- Keeps the outer rings of two 6002 ball bearings apart in the housing of a pinion shaft.
- Housing bore: 32 mm. The facing sides of the bearings are 27 mm apart.
- Outer rings may be touched only outside 27 mm diameter; further in are seals.
- A turning spacer of 19 mm diameter and the same length sits inside, on the shaft.
- Four M5 screws close the housing over the stack. If the stack stands proud, they press on it with up to 24 kN.
- It is dropped in by hand between the two bearings and must come out again for service.
- Sealed from dust, lightly oiled. 600 a year.

Length is what counts. If this ring and the one on the shaft differ, tightening the housing loads the balls sideways. So it is a plain sleeve, turned from bar and faced to 27 mm.

Its bore is 27.4 mm, and it clears the turning spacer by over 4 mm all round. A bore of 27 mm would stay off the seals only while the ring sat dead centre: loose in the housing, it can drop by 0.1 mm, and would lap over them by as much. At 27.4 mm it still clears them by 0.1 mm when it has dropped. Outside it is 31.8 mm. The 0.2 mm of play lets it drop into the 32 mm bore and be lifted out later; the bearings do the centring, so a close fit would gain nothing.

That leaves a wall of 2.2 mm, or 205 mm². Under 24 kN it sees 117 MPa. Steel takes this with a good margin and squeezes less than aluminium would, which keeps the length true. Free-cutting steel turns cleanly to a sharp, flat end face. It is blackened against rust, a coat too thin to change the length.

The model, in build123d:

```python
"""Outer spacer."""

from build123d import *

CLEAR = {4: 4.5, 5: 5.5, 6: 6.6, 8: 9, 10: 11}
SHAFT_D = 15
SHOULDER_D = 19
BEARING_D = 32
BEARING_W = 9
BEARING_LIP = 27
BEARING_ZS = (28, 64)
POST_D = 14
POST_H = 40
PULLEY_Z = 84
CUT = Mode.SUBTRACT


def sleeve(d, bore, length):
    with BuildPart() as p:
        with BuildSketch():
            Circle(d / 2)
            Circle(bore / 2, mode=CUT)
        extrude(amount=length)
    return p.part


SPACER_L = BEARING_ZS[1] - BEARING_ZS[0] - BEARING_W
SLEEVES = {"Outer spacer": (BEARING_D - 0.2, BEARING_LIP + 0.4, SPACER_L), "Inner spacer": (SHOULDER_D, SHAFT_D + 0.1, SPACER_L),
           "Pulley spacer": (SHOULDER_D, SHAFT_D + 0.1, PULLEY_Z - BEARING_ZS[1] - BEARING_W), "Motor post": (POST_D, CLEAR[6], POST_H),
           "End washer": (24, CLEAR[5], 3)}  # outside, bore, length; the outer spacer clears the seals even off centre

result = sleeve(*SLEEVES['Outer spacer'])
```
